When the tank is low, the liquid stands just under the first impeller of our vertical pump, and the pump can't start by itself. We want a part on the hub at the shaft's foot that lifts the liquid those last millimetres.

Heights count from the hub's lower end. The hub is 16 mm across and 34.5 mm long. The lowest liquid level is at 26.5 mm, and the impeller's blades begin at 31 mm. On the way up, the liquid passes a fixed eye of 33 mm bore at 20.5 mm, then the impeller's neck, 34.4 mm inside, from 23.5 mm.

The shaft turns at 3,440 rpm, clockwise from above. Once primed, the pump draws 60 L/min past this part, which mustn't hold that flow back. Chips up to 3 mm come along in the water-based emulsion, at up to 60 °C. Build rate: 6,000 a year.

The blade is a right-handed helix, which pushes liquid up when it turns clockwise from above. It starts 2.5 mm above the hub's lower end and is 27.25 mm high. So 24 mm of it stand in the liquid at the lowest level, and its top ends 1.25 mm under the impeller's blades.

The outside is 31 mm, which leaves 1 mm all round in the fixed eye.

The lead is 27 mm a turn. At 57.3 turns a second that is 1.55 m/s. The normal flow rises between hub and eye at 1 L/s / 654 mm² = 1.53 m/s, so after priming the blade moves along with the liquid and hardly brakes it.

It covers 350°, a little less than one turn, so it can be pressed from a single split washer of 1 mm stainless 304. A second turn would need a second blank. The inner edge is 16.04 mm across, to slip over the hub for welding.

CAD program (FreeCAD, mm):

```python
"""Priming flight. Its z counts from its own lower end, 2.5 mm above the hub's."""

import FreeCAD as App
import Part
from FreeCAD import Vector

SLEEVE_D = 16
FLIGHT_D = 31
FLIGHT_LEAD = 27
FLIGHT_SWEEP = 350
FLIGHT_T = 1

r0 = SLEEVE_D / 2 + 0.02
r1 = FLIGHT_D / 2
z0 = 0
z1 = FLIGHT_T

helix = Part.makeHelix(FLIGHT_LEAD, FLIGHT_LEAD * FLIGHT_SWEEP / 360, r0)
profile = Part.makePolygon([
    Vector(r0, 0, z0),
    Vector(r1, 0, z0),
    Vector(r1, 0, z1),
    Vector(r0, 0, z1),
    Vector(r0, 0, z0),
])
turn = Part.Wire(helix).makePipeShell([profile], True, True)

result = turn
Part.show(result)
```
